Compound gear, third in a servo's train, turning at up to 280 rpm on a fixed 1.5 mm steel pin. z 0 is the underside of the output wheel, which it drives.

The output wheel has 25 teeth, module 0.5, 25 degrees, shift −0.25, z 0 to 3.6, with its axis 8.5 mm away. On the opposite side, 6.3 mm away, a 9-tooth pinion drives our gear: module 0.35, 25 degrees, shift +0.25, z 3.55 to 6.55. At stall the meshes carry 53 N and 27 N; lasting load is a third of that.

Thrust faces are at z −0.25 and 6.85. Above z 3.6 the output shaft has a radius of 3.35. Up to z 1.65 the driving gear's body has a radius of 3.2. Greased, closed case. We need 100,000 a year at a low price.

The centre distances settle the teeth: 9 of module 0.5 for the output, and 27 of module 0.35 for the drive. What remains is making them strong enough.

I mould both rows as one piece in PA6-GF30, so torque passes between them without a joint. The small row is 4 long and covers the output wheel's 3.6 face to within 0.05 as the gear floats. Its teeth see 53/(3.6 × 0.5 × 0.44) = 67 MPa at stall, with a form factor of 0.44, and a third of that in lasting use. They are shifted out by 0.25 module and have full-round roots. The large row is 2.6 wide and starts at z 4, clear of the output wheel.

A plain hub 2.5 across and 0.2 high at each end takes the thrust, so teeth never rub on a neighbour. Overall length is 7.0 in 7.1 of room. The part is gated in the bore, which is then drilled and reamed to 1.53.

CAD program (CadQuery, mm):

```python
"""Third gear."""

from math import acos, cos, degrees, pi, radians, sin, tan
import cadquery as cq

SMALL_LEAD_IN = 0.15
STAGES = [(0.2, 10, 52, 0.35, 20), (0.3, 10, 32, 0.3, 25), (0.35, 9, 27, 0.25, 25), (0.5, 9, 25, 0.25, 25)]  # 138.7 to 1
BACKLASH, ROOT_GAP, TOPPING = 0.05, 0.07, 0.005
LONG_PIN_D = 1.5
PIN_SLIP = 0.03
MIDDLE_BORE = LONG_PIN_D + PIN_SLIP
HUB_H = 0.2
GEAR3_PINION = 4
GEAR3_FACE = 2.6
GEAR3_HUB_D = 2.5


def polar(r, angle):
    return r * cos(radians(angle)), r * sin(radians(angle))


def teeth(module, count, shift, pressure_angle, thinner, first, z):
    """An involute gear outline, with one tooth at the angle `first`. Each root is one full round, tangent to both flanks."""
    pitch_r, alpha, step = module * count / 2, radians(pressure_angle), 360 / count
    tip_r, root_r, base_r = pitch_r + module * (shift + 1), pitch_r + module * (shift - 1) - max(module / 4, ROOT_GAP), pitch_r * cos(alpha)

    def lean(r):
        """The flank's angle to the radius at r."""
        return acos(min(base_r / r, 1))

    def half(r):
        """Half the angle that a tooth takes at radius r."""
        return degrees((pi / 2 + 2 * shift * tan(alpha) - thinner / module) / count + tan(alpha) - alpha - tan(lean(r)) + lean(r))

    def bottom(r):
        """The root radius that a round gives which leaves the flanks at radius r."""
        gap = radians(step / 2 - half(r))
        return r * cos(gap) - r * sin(gap) * (1 - sin(lean(r) + gap)) / cos(lean(r) + gap)

    while 2 * tip_r * radians(half(tip_r)) < module / 4:  # pointed teeth are topped to a land of a quarter module
        tip_r -= TOPPING
    foot_r = root_r
    for _ in range(30):
        foot_r += root_r - bottom(foot_r)
    flank_r = max(foot_r, base_r)
    middle_r = (flank_r + tip_r) / 2

    outline = cq.Workplane("XY", origin=(0, 0, z)).moveTo(*polar(foot_r, first - half(foot_r)))
    for middle in (first + k * step for k in range(count)):
        if foot_r < base_r:
            outline = outline.lineTo(*polar(base_r, middle - half(base_r)))
        outline = (
            outline
            .threePointArc(polar(middle_r, middle - half(middle_r)), polar(tip_r, middle - half(tip_r)))
            .threePointArc(polar(tip_r, middle), polar(tip_r, middle + half(tip_r)))
            .threePointArc(polar(middle_r, middle + half(middle_r)), polar(flank_r, middle + half(flank_r)))
        )
        if foot_r < base_r:
            outline = outline.lineTo(*polar(foot_r, middle + half(foot_r)))
        outline = outline.threePointArc(polar(root_r, middle + step / 2), polar(foot_r, middle + step - half(foot_r)))
    return outline.close()


def pinion(stage, toward, z):
    """The pinion of a stage, with a tooth facing its wheel at the angle `toward`."""
    module, count, _, shift, pressure_angle = STAGES[stage]
    return teeth(module, count, shift, pressure_angle, 0, toward, z)


def wheel(stage, toward, z):
    """The wheel of a stage, with a gap facing its pinion at the angle `toward`."""
    module, _, count, shift, pressure_angle = STAGES[stage]
    return teeth(module, count, -shift, pressure_angle, BACKLASH, toward + 180 / count, z)


hub = (
    cq.Workplane("XY", origin=(0, 0, -HUB_H))
    .circle(GEAR3_HUB_D / 2)
    .extrude(GEAR3_PINION + GEAR3_FACE + 2 * HUB_H)
)

gear = (
    pinion(3, 0, 0).extrude(GEAR3_PINION)
    .union(wheel(2, 180, GEAR3_PINION).extrude(GEAR3_FACE))
    .union(hub)
    .faces("<Z").workplane().hole(MIDDLE_BORE)
    .faces("<Z").edges(cq.selectors.RadiusNthSelector(0)).chamfer(SMALL_LEAD_IN)
)

result = gear
```
